- Connects a turbomolecular pump's exhaust to its backing line through an ISO 2861 DN 16 KF flange: 30 mm rim, 15° clamp taper, 17.2 mm recess for the centring ring.
- Datum: a 20 mm spot face on the aluminium base, 46 mm from the pump's axis. Behind it is a G 1/4 thread, 18.5 mm deep.
- An O-ring, 13 x 1.5 mm, lies in a 17 mm counterbore, 1.15 mm deep in the spot face.
- The base's round body stands 1.5 mm proud of the spot face. A hinged clamp must close round the rim without touching it.
- The backing line can pull sideways with 150 N at the flange's end face.
- Nothing may reach further than 85 mm from the pump's axis.
- A push-on dust cap snaps behind the rim for shipping.
- Inside up to 4 mbar, outside air; up to 45 °C.
- 1,500 a year.

The sideways pull decides this part. It is turned in 304L, whose hard rim stands up to repeated clamping.

- **Weakest section.** The thread relief is 11.2 mm in diameter and its far side lies 3 mm inside the spot face, 30.5 mm from the end face. With the key's 9.24 mm corners taken as a round hole, 150 x 30.5 / 74 mm³ = 62 MPa, against a yield of about 170 MPa.
- **Key inside.** An 8 mm hexagon runs through the threaded end, and the key reaches it through the 10 mm bore. The outside stays round, with no spanner flats in the clamp's way.
- **Body 19 mm.** It covers the 17 mm counterbore and stops on the spot face, which fixes the O-ring's squeeze at 23%. A 1 mm collar under it backs the ring from inside, where the vacuum draws it.
- **Length 27.5 mm.** There are 21.5 mm between the pump's body and the start of the clamp taper, and the rim's edge reaches 75 mm from the axis.
- **Thread.** 13 mm of it enters the softer aluminium.

The model, in build123d:

```python
"""Exhaust stub."""

from collections import namedtuple
from math import radians, tan
from build123d import *

Thread = namedtuple("Thread", "d pitch core")
G4 = Thread(13.157, 1.337, 11.8)
RELIEF_W = 2
KF_D, KF_T, KF_TAPER, KF_RECESS_D, KF_RECESS_DEPTH = 30, 3, 15, 17.2, 2.5  # ISO 2861 DN 16 KF
STUB_D, STUB_H = 19, 27.5
STUB_L, STUB_RELIEF_D, STUB_BORE, STUB_PILOT, STUB_KEY, STUB_KEY_TOP = 16, 11.2, 10, 8.2, 8, 4
STUB_RELIEF_Z = -1 - RELIEF_W  # leaves a collar that centres and backs the O-ring


def section(outside, inside=None):
    """Half section between two contours, to revolve."""
    inside = inside or [(0, outside[0][1]), (0, outside[-1][1])]
    with BuildSketch(Plane.XZ) as half:
        Polygon(*[(d / 2, z) for d, z in outside + inside[::-1]], align=None)
    return half.sketch.face()


def band(d, bore, z, width):
    """Half section of a square groove."""
    return section([(d, z), (d, z + width)], [(bore, z), (bore, z + width)])


def stub_contours():
    rim = STUB_H - KF_T
    root = rim - (KF_D - STUB_D) / 2 * tan(radians(KF_TAPER))
    recess = STUB_H - KF_RECESS_DEPTH
    return ([(G4.d - 1.8, -STUB_L), (G4.d, 0.9 - STUB_L), (G4.d, 0), (STUB_D, 0), (STUB_D, root), (KF_D, rim),
             (KF_D, STUB_H - 0.4), (KF_D - 0.8, STUB_H)],
            [(STUB_PILOT, -STUB_L), (STUB_PILOT, STUB_KEY_TOP - 0.5), (STUB_BORE, STUB_KEY_TOP), (STUB_BORE, recess),
             (KF_RECESS_D, recess), (KF_RECESS_D, STUB_H)])


with BuildPart() as stub:
    revolve(section(*stub_contours()))
    revolve(band(STUB_D, STUB_RELIEF_D, STUB_RELIEF_Z, RELIEF_W), mode=Mode.SUBTRACT)
    with BuildSketch(Plane.XY.offset(-STUB_L)):
        RegularPolygon(STUB_KEY / 2, 6, major_radius=False)
    extrude(amount=STUB_L + STUB_KEY_TOP, mode=Mode.SUBTRACT)

result = stub.part
```
